- Holds a changeable spray tip on the end of a drone's nozzle; the operator undoes it in the field, often in gloves.
- Nozzle end: a male M18 × 1.5 thread, 12 mm long up to its flat end face. That face is the datum.
- On the face lies a gasket, 15 mm across and 1.5 mm thick, to be squeezed to 1.2 mm.
- Then comes the tip, to ISO 8169: a flange 15 mm across and 2.8 mm thick, and a body 12 mm across that stands out 6 mm further. The spray leaves the body's end in a wide cone that nothing may touch.
- Liquid at up to 3.5 bar, with crop chemicals.
- It may be knocked when the drone is set down or carried.
- 4,000 a year.

Gloved hands want something to grip, so the cap is a knob: 26 mm long, with a 41 mm rim at the top and a taper to 33 mm at the tip, where a 3 mm radius softens the edge. A wet glove slips on smooth, round acetal, so the knob has eight flutes, milled along the axis with a 12 mm round cutter: 3 mm deep at the rim, they run out on the taper and leave 8.5 mm of wall round the thread.

The thread takes the whole 12 mm of the nozzle's. Past it, a 16.5 mm chamber holds the 15 mm flange, and its floor lies 4 mm beyond the nozzle's face. Flange and squeezed gasket fill those 4 mm exactly. At 3.5 bar the liquid pushes on the tip with only 62 N.

The tip's body passes a 12.2 mm hole and ends 4 mm inside the cap, which guards it from knocks. From there the mouth flares to 20 mm. Seen from the orifice that leaves 68° to each side, so the spray stays clear.

Acetal resists the chemicals and runs on a steel thread without seizing. The cap is turned from rod, then drilled and tapped.

The part in CadQuery (millimetres):

```python
"""Nozzle cap. z runs down, from the rim to the tip; the nozzle's end face, the datum, lies at z = 163."""

import cadquery as cq

STEM_END = 163
STEM_THREAD = 18
STEM_PITCH = 1.5
KNOB_D, KNOB_TIP_D, KNOB_START, KNOB_END = 41, 33, 151, 177
TIP_FLANGE = 4
TIP_D = 12
KNOB_RIM, KNOB_EDGE, KNOB_MOUTH = 5, 3, 20
KNOB_FLUTES, KNOB_FLUTE_D, KNOB_FLUTE_DEPTH = 8, 12, 3  # grip for a wet glove; the depth is at the rim


def make_nozzle_cap():
    thread, floor, r = STEM_THREAD / 2, STEM_END + TIP_FLANGE, KNOB_D / 2
    section = [
        (thread, KNOB_START),
        (r - 1, KNOB_START),
        (r, KNOB_START + 1),
        (r, KNOB_START + KNOB_RIM - 1),
        (r - 1, KNOB_START + KNOB_RIM),
        (KNOB_TIP_D / 2, KNOB_END),
        (KNOB_MOUTH / 2, KNOB_END),
        (TIP_D / 2 + 0.1, floor + 4),
        (TIP_D / 2 + 0.1, floor),
        (thread - STEM_PITCH / 2, floor),
        (thread - STEM_PITCH / 2, STEM_END + 0.5),
        (thread, STEM_END + 0.5),
    ]
    part = (
        cq.Workplane("XZ")
        .polyline(section)
        .close()
        .revolve(360, (0, 0, 0), (0, 1, 0))
        .faces(">Z")
        .edges(cq.selectors.RadiusNthSelector(-1))
        .fillet(KNOB_EDGE)
    )
    flutes = (  # the flutes run out on the taper
        cq.Workplane("XY")
        .polarArray((KNOB_D + KNOB_FLUTE_D) / 2 - KNOB_FLUTE_DEPTH, 180 / KNOB_FLUTES, 360, KNOB_FLUTES)
        .circle(KNOB_FLUTE_D / 2)
        .extrude(KNOB_END)
    )
    return part.cut(flutes)


result = make_nozzle_cap()
```
